- Softens the rear end stop of a robot's shoulder joint, which is met only after a control fault.
- A hardened pin, 10 mm across, travels on a 37 mm radius in a groove of the arm's hub and runs into this part.
- The groove is 15 mm deep. At its end is a bay 13 mm wide with a solid wall behind. A fixed cheek passes 1 mm above the groove.
- Energy of a full-speed hit: 15 J. The pin should stop within about 5 mm, so that the force stays below 10 kN.
- It must stay in place as the arm turns in any direction.
- Indoors, some grease.
- 400 a year.

To take 15 J in 4 mm, a block that stiffens evenly peaks at 2 × 15 / 0.004 = 7.5 kN. That is under the limit, but it presses on a face of only 10.5 by 14.5 mm with about 49 MPa, and more under the round pin. Soft rubber would be crushed flat, so I choose a hard urethane of 60 Shore D.

The block is 10 mm long in the direction of the hit, so 4 mm squeezes it by 40%. Urethane keeps its volume and has to go somewhere. At 10.5 mm wide it has 1.25 mm free on each side of the bay. At 14.5 mm high it stays 0.5 mm below the groove's edge and off the cheek.

These gaps leave the block loose, and the bay is open toward the pin. So it is glued by its end to the solid wall behind, with both faces wiped free of grease first. Its sides get no glue, so that they can bulge.

The upright corners are rounded by 2.5 mm. With a plain outline and 400 pieces a year, it is milled from sheet and needs no mould.

The model, in FreeCAD:

```python
"""J2 buffer."""

import FreeCAD as App
import Part
from FreeCAD import Vector

BUFFER = {1: (20.2, 12, 9.5), 2: (10, 10.5, 14.5), 3: (12, 8, 7.5)}  # by joint, of which the shoulder is 2: along the stroke, across, height
BUFFER_R = 2.5

axis = 2

length, wide, high = BUFFER[axis]
pad = Part.makeBox(length, wide, high, Vector(-length / 2, -wide / 2, 0))
pad = pad.makeFillet(BUFFER_R, [e for e in pad.Edges if e.BoundBox.ZLength > high / 2])

result = pad
Part.show(result)
```
